An equipment bay in a vehicle's deck is closed by a loose lid that must lie flush. The deck is plain sheet, so the lid needs something to rest on.

- Datum: centre of the opening, x toward the vehicle's end, y across.
- The deck sheet is 3 mm thick; its opening is 360 mm along x and 666 mm along y.
- The lid is 358 x 664 x 3 mm and weighs 6.2 kg with its ribs and latch.
- Ribs under the lid run along x to ±165. Two hooks on them reach on to x = 181, with their tops 4.5 mm below the lid's underside. A latch tongue reaches x = -184.
- A frame wall comes up to the deck at x = -218. Another passes below at x = 167 to 175, 3 mm under the deck sheet, and is notched for the hooks.
- The bay should stay as open as possible, for lifting equipment out.
- Quantity: 20 a year.

A flat frame under the deck solves it without bending the deck's edge down. The deck and lid are both 3 mm thick, so a lid lying on the frame is flush by itself. The frame is laser cut from 3 mm DC01 and welded under the deck. Thicker sheet would foul the wall that passes 3 mm below.

It is 30 mm wide all round. Of that, 18 mm lies under the deck for the welds, and 12 mm stands into the opening as the shelf. The outside is 396 x 702 mm, which stops 20 mm short of the wall that rises to the deck.

The inner edge at x = ±168 lets the ribs down with 3 mm to spare. The hooks still catch 13 mm of shelf and the latch 16 mm, with 1.5 mm of play over the hooks. Equipment has 336 x 642 mm to pass through. The inner corners have a radius of 12 mm.

CAD program (CadQuery, mm):

```python
"""Front ledge."""

import cadquery as cq

SKIN = 3
LID_X = (195, 555)
LID_Y = 333
LID_R = 4
LEDGE_IN, LEDGE_OUT = 12, 18

half = (LID_X[1] - LID_X[0]) / 2

# The frame under an opening in which its lid lies.
opening = (
    cq.Workplane("XY")
    .rect(2 * (half - LEDGE_IN), 2 * (LID_Y - LEDGE_IN))
    .extrude(SKIN)
    .edges("|Z")
    .fillet(LEDGE_IN)
)

result = (
    cq.Workplane("XY")
    .rect(2 * (half + LEDGE_OUT), 2 * (LID_Y + LEDGE_OUT))
    .extrude(SKIN)
    .edges("|Z")
    .fillet(LID_R)
    .cut(opening)
)
```
